A servo turns a robot's arm turret through a toothed belt. This is the pulley on the servo, which hangs with its horn facing down.

1. The servo's encoder is the only measure of the turret's angle, also after a power cut. One turn of the servo must be one turn of the turret.
2. The turret's pulley has 120 teeth and flanges, 136.5 mm away. Belt: HTD 3M, 9 mm wide, endless, 100 N working pull.
3. Horn: 20.5 mm across, four M2 threads, 4 mm deep, on a 16 mm circle. Screws are M2 x 12. Stall torque is 4.4 N m.
4. The belt goes on last and is tensioned by sliding the servo. The two M4 screws that clamp it lie above this pulley, 21 and 44 mm from its axis, and are tightened from below.
5. 200 a year, indoors.

One turn for one turn means 120 teeth, the same as the turret's pulley. At 57.3 mm pitch radius the belt pulls 4.4 / 0.0573 = 77 N at stall, within its 100.

A disc this size would hide the clamping screws. So it is a rim on six spokes, 8 mm wide and 5 thick. At 21 mm radius the gaps are still about 14 mm wide, and a driver reaches both screws.

There are no flanges, so the endless belt slides on; the other pulley guides it. The track is 9.6 mm wide, on a rim 4.5 mm thick.

The hub is 26.5 mm across and 9 mm thick, which leaves the M2 x 12 screws 3 mm in the horn. At stall each carries 4.4 N m / (4 x 8 mm) = 138 N, or about 8 MPa on the nylon.

The four screw holes are 1.8 mm, drilled after sintering, so that the M2 threads, 1.89 to 1.98 mm across, bite into the nylon without play. In 2.3 mm clearance holes the hub could slip on the horn, and the encoder wouldn't see it. Under each 3.8 mm screw head there would be 7.2 mm² of nylon, which yields at about 45 MPa, or 324 N. With friction of 0.25 the four screws would then hold 4 x 324 N x 0.25 x 8 mm = 2.6 N m, short of the 4.4. Beyond that the hub would turn until the screws met the sides of their holes: 0.15 mm at 8 mm radius, or 1.1° either way. The hub is held against the horn while the screws are driven.

Sintered PA12 makes teeth, spokes and hub in one piece, and 200 a year would not repay a mould.

CAD program (build123d, mm):

```python
"""Turret drive pulley."""

import math
from build123d import *

HORN_D = 20.5
HORN_PCD = 16
BELT_PITCH = 3
BELT_PLD = 0.38
TURRET_TEETH = 120
PULLEY_FACE = 9.6
PULLEY_FLANGE = 1
PULLEY_WEB = (2, 7)
HORN_GRIP = 9
HORN_HOLE = 1.8  # drilled after sintering; the M2 threads bite into the nylon, so that the hub can't slip on the horn
LOW = (Align.CENTER, Align.CENTER, Align.MIN)


def ring(pcd, count=4, start=45):
    return [(pcd / 2 * math.cos(a), pcd / 2 * math.sin(a)) for a in (math.radians(start + 360 * k / count) for k in range(count))]


def rod(at, d, z0, z1):
    """A round bar along the Z of a place."""
    return at * Solid.make_cylinder(d / 2, z1 - z0, Plane((0, 0, z0)))


def pulley_r(teeth):
    return teeth * BELT_PITCH / (2 * math.pi) - BELT_PLD


def toothed_rim(teeth, flanged):
    """HTD 3M teeth. A servo's pulley has no flanges, so that the endless belt slides on."""
    with BuildPart() as rim:
        with BuildSketch():
            Circle(pulley_r(teeth))
            with PolarLocations(pulley_r(teeth) + 0.15, teeth):
                SlotCenterToCenter(1, 1.9, mode=Mode.SUBTRACT)
        extrude(amount=PULLEY_FACE)
        if flanged:
            with Locations((0, 0, -PULLEY_FLANGE), (0, 0, PULLEY_FACE)):
                Cylinder(pulley_r(teeth) + 1.8, PULLEY_FLANGE, align=LOW)
    return rim.part


def spoked_rim(flanged):
    """Between the spokes a driver reaches the screws that clamp the servo."""
    r = pulley_r(TURRET_TEETH) - 4.5
    with BuildPart() as wheel:
        add(toothed_rim(TURRET_TEETH, flanged))
        add(rod(Pos(), 2 * r, -5, 20), mode=Mode.SUBTRACT)
        with BuildSketch(Plane.XY.offset(PULLEY_WEB[0])):
            with PolarLocations(r / 2, 6):
                Rectangle(r + 2, 8)
        extrude(amount=PULLEY_WEB[1] - PULLEY_WEB[0])
    return wheel.part


with BuildPart() as pulley:
    add(spoked_rim(False))
    add(rod(Pos(), HORN_D + 6, PULLEY_WEB[1] - HORN_GRIP, PULLEY_WEB[1]))
    add([rod(Pos(*p), HORN_HOLE, -5, 20) for p in ring(HORN_PCD)], mode=Mode.SUBTRACT)

result = pulley.part
```
